This floor of a scrubbing robot, 214 kg when full, joins the running gear welded below to everything above; 1,000 are needed a year, for wet rooms. From the axle's middle (x right, y ahead, mm) it meets wheel brackets at x ±192, a caster at y 373, side lugs against x ±298 (y 182 to 286), a 16 mm pin at (0, 0), and M8 frame bolts at x ±224, y −10, 100 and 208. Through it pass 80 mm motors at (±131, 183) that shift 3 mm, a 20 mm lift rod at (0, 245), a 2 mm rope at (0, −110) straying 16 mm sideways, pipes of 22 mm at (88, 121) and 34 mm at (−142, 298), and cable bushes of 34 mm at (±131, 110) and 20 mm at (±222, 296); a hose swings outside the line (238, 10), (238, −28), (206, −50), (140, −200), and 38 M5 screws hold pumps, valves, battery, sensors and the front shell.

Everything here lies in one plane, so the plate is laser cut from 12 mm S235, which welds readily to the brackets, and is powder coated after welding. A laser doesn't cut the smallest holes cleanly in 12 mm plate, so the two of 5.5 mm and all thread cores are drilled. The 36 M5 and six M8 holes, drawn at 5 and 8 mm, are drilled 4.2 and 6.8 mm, tapped, and masked for the coating.

The thickness gives M8 threads 1.5 diameters, so the frame bolts need no nuts. Strength isn't the limit. With all 2,100 N midway between axle and caster, the moment is 2,100 × 0.373 / 4 = 196 N m. Across the motor holes 412 mm of width remains, which gives 20 MPa. The plate weighs about 27 kg, and that mass sits low.

The motor holes are 92 mm, which leaves 6 mm round each motor for its 3 mm shift. The rope's hole is 38 mm, for 16 mm of stray. The lift rod has a 52 × 48 mm window.

The sides run out to 298 mm only where the lugs are welded on. The right rear corner is cut back for the hose.

The part in FreeCAD (millimetres):

```python
"""Base plate. x and y run from the axle's middle, z from the floor, 75 below it."""

import math
import FreeCAD as App
import Part
from FreeCAD import Vector

GROOVE = [(-68, 530), (53, 410), (121, 236)]
BASE_Z, BASE_TOP = 200, 212
FRAME_BOLTS = [(s * 224, y) for s in (-1, 1) for y in (-10, 100, 208)]
BATTERY = (330, 175, 160)
BATTERY_STRAP_X = 184
RISER_X = 95
DRAIN_PORTS = [(x, GROOVE[2][0]) for x in (-150, 88)]
SERVICE_WAYS = [(s * 131, 110) for s in (-1, 1)]
SUCTION_WAY = [(300, 10), (238, 10, 15), (238, -28, 5), (206, -50, 20), (140, -200), (300, -200)]  # the base plate is cut back from where the hose swings
SENSOR_WAYS = [(s * 222, 296) for s in (-1, 1)]
HORN, EXHAUST_Y, TAILPIPE_Y = (47, 42, 76), 312, 298  # how far the vacuum motor's outlet lies outside the motor's middle, with two values not used here; then the y of the silencer and of its tailpipe
LINK = 130
LINK_RISE = 12
LINK_RUN = math.sqrt(LINK ** 2 - LINK_RISE ** 2)
SWING_PIVOT_Y = -45
BRUSH_X = 131
BRUSH_Y = 183
YOKE_Y = 245
CABLE_Y = SWING_PIVOT_Y - LINK_RUN / 2
SIDES = (-1, 1)


def outline(points):
    """A face through corners (u, v) or (u, v, radius)."""
    corners = [Vector(p[0], p[1], 0) for p in points]
    pieces = []  # start and end of each corner, and its arc if it is rounded
    for i, p in enumerate(points):
        corner = corners[i]
        if len(p) == 2:
            pieces.append((corner, corner, None))
            continue
        radius = p[2]
        back = (corners[i - 1] - corner).normalize()
        ahead = (corners[(i + 1) % len(corners)] - corner).normalize()
        half = back.getAngle(ahead) / 2
        reach = radius / math.tan(half)
        start, end = corner + back * reach, corner + ahead * reach
        middle = corner + (back + ahead).normalize() * (radius / math.sin(half) - radius)
        pieces.append((start, end, Part.Arc(start, middle, end).toShape()))
    edges = []
    for i, (start, end, arc) in enumerate(pieces):
        edges.append(Part.LineSegment(pieces[i - 1][1], start).toShape())
        if arc:
            edges.append(arc)
    return Part.Face(Part.Wire(edges))


def mirrored(half):
    """Corners of a symmetric outline from those of its right half."""
    return half + [(-p[0], *p[1:]) for p in reversed(half) if p[0]]


def rounded(width, height, radius, u=0, v=0):
    return outline([(u + a * width / 2, v + b * height / 2, radius) for a, b in ((-1, -1), (1, -1), (1, 1), (-1, 1))])


FOOT_TABS = [(s * 219, 370) for s in SIDES]


def plate(face, low, high, holes=(), windows=()):
    """A flat plate with round holes (u, v, diameter) and windows."""
    base, rise = Vector(0, 0, low), Vector(0, 0, high - low)
    piece = face.translated(base).extrude(rise)
    cutters = [Part.makeCylinder(d / 2, high - low, Vector(u, v, low)) for u, v, d in holes]
    cutters += [window.translated(base).extrude(rise) for window in windows]
    return piece.cut(cutters)


def spots(place, points):
    return [place.multVec(Vector(*p, 0)) for p in points]


def corners(width, height):
    return [(a * width / 2, b * height / 2) for a in SIDES for b in SIDES]


def on_base(x, y, turn=0):
    return App.Placement(Vector(x, y, BASE_TOP), App.Rotation(Vector(0, 0, 1), turn))


def under_base(x, y, turn=0):
    return App.Placement(Vector(x, y, BASE_Z), App.Rotation(Vector(0, 0, 1), turn) * App.Rotation(Vector(1, 0, 0), 180))


SILENCER_AT, COUPLING_AT = on_base(-RISER_X - HORN[0], EXHAUST_Y), on_base(-254, GROOVE[2][0])
BASE_UNITS = {  # name: places, and the holes of its foot
    "Water pump": ([on_base(x, 345) for x in (-68, 88)], corners(58, 56)),
    "Water valve": ([on_base(176, 335), on_base(-216, -68, 90)], [(0, -23), (0, 23)]),
    "Drain valve": ([on_base(*DRAIN_PORTS[1])], [(-78, 0), (0, 27)]),
    "Drain coupling": ([COUPLING_AT], [(0, -33), (0, 33)]),
    "Silencer": ([SILENCER_AT], [(0, -42), (0, 42)]),
    "Strainer": ([on_base(0, -152)], [(-34, 0), (34, 0)]),
    "Inertial unit": ([on_base(10, 330)], [(-24, 0), (24, 0)]),
    "Corner sensor": ([under_base(s * 277, 330.5, 90 - s * 90) for s in SIDES], [(-36, -10), (-36, 10)])}
FRONT_LIDAR = under_base(0, 392)
FRONT_LIDAR_HOLES = [(-28, -4), (28, -4)]
STRAP_SCREWS = [(s * BATTERY_STRAP_X, y) for s in SIDES for y in (-18, 18)]
BATTERY_STOPS, STOP_HOLES = [App.Placement(Vector(0, s * (BATTERY[1] / 2 + 6), 0), App.Rotation()) for s in SIDES], [(-60, 0), (60, 0)]


def foot_holes(units):
    return [spot for places, holes in units.values() for place in places for spot in spots(place, holes)]


DRAIN_PIPE = (22, 1.5)

edge = outline(mirrored([(100, -214, 150), (212, -142, 150), (264, -44, 80), (264, 160, 10), (298, 172, 6), (298, 298, 6), (255, 304, 6), (255, 354, 6), (210, 386, 60), (150, 408, 100), (60, 427, 200)]))
tapped = foot_holes(BASE_UNITS) + [spot for stop in BATTERY_STOPS for spot in spots(stop, STOP_HOLES)]
holes = [(p.x, p.y, 5) for p in tapped] + [(*p, 5) for p in STRAP_SCREWS + FOOT_TABS] + [(*p, 8) for p in FRAME_BOLTS]
holes += [(s * BRUSH_X, BRUSH_Y, 92) for s in SIDES] + [(*p, 34) for p in SERVICE_WAYS] + [(0, CABLE_Y, 38), (0, 0, 16.3)] + [(*p, 20) for p in SENSOR_WAYS]
holes += [(*DRAIN_PORTS[1], DRAIN_PIPE[0] + 0.4), (SILENCER_AT.Base.x, TAILPIPE_Y, 36)] + [(p.x, p.y, 5.5) for p in spots(FRONT_LIDAR, FRONT_LIDAR_HOLES)]

result = plate(edge, BASE_Z, BASE_TOP, holes, [rounded(52, 48, 10, 0, YOKE_Y), outline(SUCTION_WAY)])
Part.show(result)
```
